This pin joins a loose, spinning hand grip to the handwheel of a coil winder and takes the push of a bare hand, up to 50 N even at the grip's outer end, 56 mm from the wheel. The wheel offers a flat boss 16 mm thick with an M8 through thread, and a spindle end stands 4 mm behind it; the grip is 56 mm long, with a 10.2 mm bore for the first 50 mm from the boss and then a recess 14.6 mm across and 6 mm deep. The grip must turn freely at 80 turns a minute without coming off, and nothing may stick out of its end into the palm; 2,000 pins are needed a year.

One turned piece serves as axle, stop and screw. The 10 mm journal leaves 0.2 mm in the grip's bore. It is 50.8 mm long against the grip's 50 mm, so the grip keeps 0.8 mm of end play however hard the pin is tightened.

The 14 mm head retains the grip. At 4.5 mm high it stays inside the 6 mm recess, away from the palm, and a 2 mm slot lets a screwdriver reach it from the end.

The journal's shoulder seats on the boss. A relief 2.5 mm wide and 6.4 mm across behind it lets the thread finish clear of the shoulder. This is the weakest section: 50 N x 56 mm = 2.8 Nm gives about 110 MPa, a sixth of the yield of 42CrMo4 at 30 HRC. The thread is 14 mm long, so it ends inside the 16 mm boss and cannot reach the spindle. As the wheel is cranked clockwise, the grip's drag works to unscrew the pin, so the thread is fitted with medium-strength threadlocker. Zinc plating protects the pin from damp hands.

The part in OpenSCAD (millimetres):

```openscad
// Grip pin.

$fn = 96;

CHAMFER = 0.5;
GRIP_L = 56;
GRIP_RECESS = 6;
GRIP_PIN_D = 10;
GRIP_THREAD = 8;
GRIP_THREAD_L = 14;
HEAD_D = 14;
HEAD_H = 4.5;
SLOT_W = 2;
SLOT_DEPTH = 2;
GRIP_PLAY = 0.4;
RELIEF_D = 6.4;
RELIEF_W = 2.5;
GRIP_PIN_L = GRIP_L - GRIP_RECESS + 2 * GRIP_PLAY;
TOP = GRIP_PIN_L + HEAD_H;
eps = 0.01;

// A body of revolution from [diameter, z] corners.
module turned(outline) {
    rotate_extrude()
        polygon([for (c = outline) [c[0] / 2, c[1]]]);
}

difference() {
    turned([
        [0, -GRIP_THREAD_L],
        // thread, with a chamfered end and a relief under the shoulder
        [GRIP_THREAD - 2 * CHAMFER, -GRIP_THREAD_L],
        [GRIP_THREAD, -GRIP_THREAD_L + CHAMFER],
        [GRIP_THREAD, -RELIEF_W],
        [RELIEF_D, -RELIEF_W],
        [RELIEF_D, 0],
        // pin
        [GRIP_PIN_D, 0],
        [GRIP_PIN_D, GRIP_PIN_L],
        // head
        [HEAD_D, GRIP_PIN_L],
        [HEAD_D, TOP - CHAMFER],
        [HEAD_D - 2 * CHAMFER, TOP],
        [0, TOP]
    ]);

    // screwdriver slot
    translate([-HEAD_D / 2 - eps, -SLOT_W / 2, TOP - SLOT_DEPTH])
        cube([HEAD_D + 2 * eps, SLOT_W, SLOT_DEPTH + eps]);
}
```
